When the quadcopter lands upside down, this blade holds its tail off the ground. It should give way in a hard landing, not snap.

Datum: midway between the rear posts, on the underside of the top plate, x rearward, z up. The plate is 2 mm thick and runs forward from x = -5.6. A rigid holder has an upright slot, 3.9 mm wide, on the centre line. Its floor is at z = -2.8, its back wall at x = 2, and it is open at the top and the front. The blade goes in from the front, then both slide on to the plate from the rear. The blade must hold itself and the holder on the plate.

The highest point should be at least 20 mm above the datum, to keep aerials and screw heads off the ground. It takes knocks of 50 N downward. 200 a year; our printer can't run soft plastics.

A blade that folds has to be soft, and soft plastic can't be printed here, so I rout it from 4 mm TPU sheet of 95 Shore A. It is cut from both faces, because its leading edge is bevelled on both sides.

The sheet is 0.1 mm thicker than the slot, so the blade sits without rattle. Its keel fills the slot down to the floor and back to the wall. From there a tongue runs forward under the plate, while the blade's lower edge lies on top, so the two form a jaw. A rib on the tongue would stand 0.3 mm into the plate. That squeeze clamps blade and holder to it, and a ramp at the tongue's tip leads the plate in.

The blade leans back to a tip about 23 mm above the datum. Two windows lighten it. I expect it to fold at around 10 N, still to be tested; the rest of a 50 N knock then reaches the frame.

CAD program (build123d, mm):

```python
"""Fin. It lies flat, as it is cut: y is the frame's z."""

from math import radians, tan
from build123d import *

PLATE_T = 2  # top plate
FIN_T, FIN_RIDGE, FIN_BEVEL_ANGLE = 4, 1.4, 30
FIN_BEVEL_DEPTH = (FIN_T - FIN_RIDGE) / 2
FIN_BEVEL = FIN_BEVEL_DEPTH / tan(radians(FIN_BEVEL_ANGLE))
FIN_EDGE = [(-21.2, 7, 0), (-4.2, 18, 0), (16.9, 23.4, 0.6)]  # leading edge (x, z, radius): nose, knee, tip
FIN_BACK = [(12, 16.2, 0), (9.1, 15.5, 1), (1, 9, 10), (-2.2, 4.2, 3)]
KEEL_BACK, KEEL_FRONT, KEEL_Z, KEEL_TOP = 2, -5.5, -2.8, 0.5  # fills the space between the plate's edge and the holder's back wall
TONGUE_X, TONGUE_TIP_Z, JAW_R = -13, -1.2, 0.8  # hooks under the plate, with a ramp that leads it in
RIB_X, RIB_HALF, RIB_SQUEEZE = -9.5, 1.5, 0.3  # on the tongue, drawn into the plate: it clamps blade and holder to it
FIN_KEEL = [(KEEL_BACK, KEEL_TOP, 3), (KEEL_BACK, KEEL_Z, 1), (TONGUE_X, KEEL_Z, 0.5), (TONGUE_X, TONGUE_TIP_Z, 0.5), (RIB_X - RIB_HALF, RIB_SQUEEZE, 1),
            (RIB_X, RIB_SQUEEZE, 1), (RIB_X + RIB_HALF, -JAW_R, 1), (KEEL_FRONT, -JAW_R, JAW_R), (KEEL_FRONT, PLATE_T, JAW_R)]
FIN_TOE = (-17.2, PLATE_T, 0)
FIN_WINDOWS = [[(-12.4, 6.7, 0.8), (-9.7, 9.4, 1), (-7.4, 10, 1), (-6.7, 11.5, 1), (-1.7, 14.6, 0.8), (-0.6, 13.2, 0.8), (-3.7, 10, 3), (-6, 6.1, 2.5)],
               [(-16.4, 5.7, 0.8), (-13.2, 7.3, 0.8), (-10.7, 5.2, 0.8), (-12.2, 4.4, 0.8)]]


def outline(corners):
    """A face through corners (x, y, radius)."""
    with BuildSketch() as face:
        with BuildLine():
            FilletPolyline([(x, y) for x, y, _ in corners], radius=[r for *_, r in corners], close=True)
        make_face()
    return face.sketch if face.face().normal_at().Z > 0 else Sketch([-face.face()])


def fin_profile():
    with BuildSketch() as blade:
        add(outline([*FIN_EDGE, *FIN_BACK, *FIN_KEEL, FIN_TOE]))
        for window in FIN_WINDOWS:
            add(outline(window), mode=Mode.SUBTRACT)
    return blade.sketch


with BuildPart() as fin:
    extrude(fin_profile(), amount=FIN_T)
    # bevels on both sides of the leading edge
    for (x0, y0, _), (x1, y1, _) in zip(FIN_EDGE, FIN_EDGE[1:]):
        along = Vector(x1 - x0, y1 - y0)
        with BuildSketch(Plane((x0, y0, FIN_T / 2), x_dir=(0, 0, -1), z_dir=along)):
            Polygon((FIN_RIDGE / 2, 0), (FIN_T / 2, -FIN_BEVEL), (FIN_T / 2, 0), align=None)
            mirror(about=Plane.YZ)
        extrude(amount=2 * along.length, both=True, mode=Mode.SUBTRACT)

result = fin.part
```
